One body is to house a robot joint's drive and carry the next link at a right angle. Heights are from its open lower end, along the drive's axis.

- Drive unit: flange 142 mm across, seated at height 30, with twelve M5 screws on a 132 mm circle. Above, it is centred by a 121.9 mm sleeve, and its circuit board reaches 149, with plugs and wires above it. Its output flange turns in the open lower end: 142.5 mm across up to height 5.5, with a 2 mm O-ring in a groove 139.5 across at height 2.75, which seals on this body.
- Next link: its axis crosses the drive's at height 98. Its 136 mm spigot, 13.5 long, enters from a face 95.5 out. It has twelve radial M5 threads 7 mm in and a 4 mm clocking pin. A rubber band, 14 wide, bore 145, covers the screws.
- Cap: 150 mm across, on a plane tilted 20° that rises toward the link and crosses the axis at 148. Eight M3 screws on a 139 mm circle.
- Cables up to 4 mm pass beside the drive into the link.
- 433 N·m peak; indoors; 200 a year.

A barrel and a branch that meet at a right angle leave much air inside. Milled from solid, most of the block would be chips, and die-casting tools don't pay at 200 a year. So I cast it in A356 sand moulds round one core and mill only the three openings.

The barrel is 150 mm across with 5 mm walls. Its 140 mm inside leaves about 9 mm round the drive for the cables. At height 30 a ring 14 mm deep takes the reducer's screws in holes 11 mm deep. At the peak, each carries 433 / 0.066 / 12 = 547 N, which friction under a tight M5 can hold. Below the ring the wall is only 3.5 mm, but it just encloses the reducer and gives the output's O-ring a milled 143 mm bore to run in.

The branch is bored to 136 mm, with sunk radial screws in a shallow groove for the band. A slot takes the clocking pin. Eight lugs, 14 mm deep, hold the cap's screws without thickening the whole rim. A 6 mm radius blends barrel and branch.

CAD program (FreeCAD, mm):

```python
"""Large joint housing."""

import math
import FreeCAD as App
import Part
from FreeCAD import Vector

SEAM_SLOPE = 20
CAP_LUG = 14  # how far the lugs for a cap's screws reach down from the seam
CLOCK_SLOT = (4.04, 7)

# The ring in which each link takes the next: a bore for its spigot, and sunk radial screws under a rubber band.
socket_d, band, socket_m, count = 150, 14, 5, 12
seat = socket_d - 3
bore = socket_d - 14

# The joint's places along its barrel, from the mouth toward the cap
d, wall, axis_z = 150, 5, 98
branch, branch_d, blend, seam = 95.5, 149, 6, 50
cap_m, cap_angles = 3, [22.5 + 45 * k for k in range(8)]
flange_t, sleeve = 5, 122
gear_od, gear_pcd, gear_m, gear_seat = 142, 132, 5, 25
mouth = gear_od + 1
shoulder = gear_seat + flange_t
RING_L = 14
CLEAR = {2.5: 2.9, 3: 3.4, 4: 4.5, 5: 5.5, 6: 6.6, 8: 9, 10: 11}
X, Y, Z = Vector(1, 0, 0), Vector(0, 1, 0), Vector(0, 0, 1)


def polar(r, angle, z=0):
    return Vector(r * math.cos(math.radians(angle)), r * math.sin(math.radians(angle)), z)


def disc(d, z0, z1):
    return Part.makeCylinder(d / 2, z1 - z0, Vector(0, 0, z0))


def branch_cylinder(r, length):
    """A cylinder along the branch, with its seam line on top."""
    cylinder = Part.makeCylinder(r, length)
    cylinder.Placement = App.Placement(Vector(0, 0, axis_z), App.Rotation(Z, X, Y, "ZXY"))
    return cylinder


def holes(places, d, depth):
    """Holes from each place inward, open a little outward for a curved face."""
    return [Part.makeCylinder(d / 2, depth + 0.3, p + n * 0.3, n * -1) for p, n in places]


def countersinks(places, m, depth):
    """Clearance holes for ISO 10642 heads, which lie flush with each place."""
    heads = [Part.makeCone(1.12 * m + 0.5, m / 2, 0.62 * m + 0.5, p + n * 0.5, n * -1) for p, n in places]
    return holes(places, CLEAR[m], depth) + heads


def make_ring(inner, outer, y0, y1):
    """A plain ring, which here cuts the groove for the rubber band."""
    start = Vector(0, y0, axis_z)
    return Part.makeCylinder(outer / 2, y1 - y0, start, Y).cut(Part.makeCylinder(inner / 2, y1 - y0, start, Y))


def socket_screws():
    """Places round the branch, looking outward."""
    places = []
    for k in range(count):
        angle = math.radians(360 * (k + 0.5) / count)
        out = Vector(math.cos(angle), 0, math.sin(angle))
        places.append((Vector(0, branch - band / 2, axis_z) + out * ((seat - 0.6) / 2), out))
    return places


def cap_screws():
    """Along the barrel, on the slanted seam between housing and cap."""
    spots = [polar(d / 2 - 5.5, angle, axis_z + seam) for angle in cap_angles]
    return [p + Z * (p.y * math.tan(math.radians(SEAM_SLOPE))) for p in spots]


def reducer_screws(z):
    return [(polar(gear_pcd / 2, 15 + 30 * k, z), Z * -1) for k in range(12)]


def cut_socket(body):
    """Machines a socket on the end of a casting."""
    end = Vector(0, branch, axis_z)
    body = body.cut(Part.makeCylinder(bore / 2, band + 1, end, Y * -1))
    body = body.cut(Part.makeCone(bore / 2 + 0.5, bore / 2, 0.5, end, Y * -1))
    body = body.cut(make_ring(seat, socket_d + 2, branch - band, branch))
    body = body.cut(countersinks(socket_screws(), socket_m, 8))
    width, depth = CLOCK_SLOT
    return body.cut(Part.makeBox(12, depth, width, Vector(bore / 2 - 3, branch - depth, axis_z - width / 2)))


def housing_skin():
    """Barrel and branch, blended in the crotch and cut off on the slant for the cap."""
    barrel = Part.makeCylinder(d / 2, axis_z + d).rotated(Vector(0, 0, 0), Z, -90)
    skin = barrel.fuse(branch_cylinder(branch_d / 2, branch)).removeSplitter()
    skin = skin.makeFillet(blend, [e for e in skin.Edges if type(e.Curve) not in (Part.Line, Part.Circle)])
    above = Part.makeBox(2 * d, 2 * d, 2 * d, Vector(-d, -d, 0))
    above.Placement = App.Placement(Vector(0, 0, axis_z + seam), App.Rotation(X, SEAM_SLOPE)) * above.Placement
    return skin.cut(above)


def housing_room(past=1):
    """The room inside, which leaves a ring for the reducer's screws and lugs for the cap's."""
    ring_end, inner = shoulder + RING_L, d / 2 - wall
    top = axis_z + seam + inner * math.tan(math.radians(SEAM_SLOPE)) + past + 3

    # Half section in the YZ plane, with a radius of 3 between the slope and the wall
    r = 3
    slope = math.atan2(4, inner - (sleeve / 2 - 2))
    centre = Vector(0, r - inner, ring_end + 4 - r * math.tan(slope) + r / math.cos(slope))
    turn = slope - math.pi / 2
    start, middle, end = [centre + Vector(0, -r * math.cos(a), r * math.sin(a)) for a in (turn, turn / 2, 0)]
    lines = Part.makePolygon([end, Vector(0, -inner, top), Vector(0, 0, top), Vector(0, 0, ring_end),
                              Vector(0, 2 - sleeve / 2, ring_end), start])
    profile = Part.Wire(lines.Edges + [Part.Arc(start, middle, end).toShape()])
    room = Part.Face(profile).revolve(Vector(0, 0, 0), Z, 360)

    arm = branch_cylinder(bore / 2 - 2, branch + past)
    arm = arm.cut(disc(d - 1, 0, ring_end + 2))
    room = room.fuse(arm).removeSplitter()
    return room.cut([Part.makeCylinder(cap_m + 2.2, CAP_LUG + 3, p - Z * CAP_LUG) for p in cap_screws()])


housing = housing_skin().cut(housing_room())
housing = housing.cut(disc(mouth, 0, shoulder))
housing = housing.cut(Part.makeCone(mouth / 2 + 0.8, mouth / 2, 0.8))
housing = housing.cut(disc(sleeve, 0, shoulder + RING_L + 2))
housing = housing.cut(holes(reducer_screws(shoulder), gear_m, 2 * gear_m + 1))
housing = housing.cut(holes([(p + Z, Z) for p in cap_screws()], cap_m, 3 * cap_m))
housing = cut_socket(housing)

result = housing.removeSplitter()
Part.show(result)
```
